A quadcopter's propellers are each held down by one nut, which the owner turns with bare fingers. Please design that nut.

It sits on the propeller's hub, which is 11.4 mm across; take the hub's top as zero. The motor's stud is M5 × 0.8, with thread from just below zero up to 5.4 mm. Two rotors of each aircraft have right-hand studs and two have left-hand studs. An O-ring, 9 mm outside and 6 mm inside, stands 0.35 mm out of the hub before tightening, and the nut must press it flat.

The propeller pulls up with 3.5 N at most. It is driven by flats of its own, so the nut carries no drive torque. It spins at up to 9,900 rpm, outdoors, and is undone many times. We use 200,000 a year, half for each hand of thread.

Repeated use would wear a plastic thread, and an all-metal nut would add turning work and mass. I mould the body in glass-filled nylon and set a knurled brass M5 insert into it hot. Only the insert and the nylon's colour differ between left and right, so one mould serves all 200,000. Right-hand nuts are dark grey and left-hand ones orange. In one colour they would look the same once the insert is in, and the owner would have to guess which stud each fits and which way it turns. I ask the motor's designer for an orange dot, 3 mm across, on the end of each left-hand stud. There it stands out against the aluminium, shows with the propeller on, and is never rubbed by the nut. The owner's leaflet has to say that orange nuts tighten anticlockwise.

The insert is 6 mm across and 5 mm long, in a hole that narrows to 5.8 mm. A ledge stops it flush with the nut's foot. Around it, the flat foot presses the O-ring down.

The foot matches the hub at 11.4 mm, and the body tapers to 10.8 mm at the top, so it leaves the mould easily. Thirty-two flutes, 0.3 mm deep, give the fingers grip. The nut is 7 mm high with a closed crown of 1.1 mm. The space inside is 5.9 mm deep, so the stud ends 0.5 mm short and the nut clamps the hub instead of bottoming.

The model, in CadQuery:

```python
"""Cap nut: dark grey for the right-hand insert, orange for the left-hand one."""

import math
import cadquery as cq

STUD_D = 5
NUT_D, NUT_TOP_D, NUT_HIGH, NUT_RIBS = 11.4, 10.8, 7, 32
NUT_CROWN = 1.1
INSERT_HOLE = 5.8
INSERT_LONG = 5


def turned(points):
    """A profile of (radius, z) revolved about z."""
    return cq.Workplane("XZ").polyline(points).close().revolve(360, (0, 0, 0), (0, 1, 0))


def make_cap_nut():
    slant = math.degrees(math.atan((NUT_D - NUT_TOP_D) / 2 / NUT_HIGH))
    flute = (
        cq.Workplane("XY")
        .box(0.6, 0.6, 3 * NUT_HIGH)
        .rotate((0, 0, 0), (0, 0, 1), 45)
        .rotate((0, 0, 0), (0, 1, 0), -slant)
        .translate((NUT_D / 2 + 0.12, 0, 0))
        .val()
    )
    flutes = (
        cq.Workplane("XY")
        .polarArray(0, 0, 360, NUT_RIBS)
        .eachpoint(lambda loc: flute.moved(loc))
    )
    nut = turned([
        (INSERT_HOLE / 2 + 0.04, 0),
        (NUT_D / 2, 0),
        (NUT_TOP_D / 2, NUT_HIGH),
        (0, NUT_HIGH),
        (0, NUT_HIGH - NUT_CROWN),
        (STUD_D / 2 + 0.15, NUT_HIGH - NUT_CROWN),
        (STUD_D / 2 + 0.2, INSERT_LONG),
        (INSERT_HOLE / 2, INSERT_LONG),
    ])
    return nut.faces(">Z").edges("%CIRCLE").fillet(0.5).cut(flutes)


result = make_cap_nut()
```
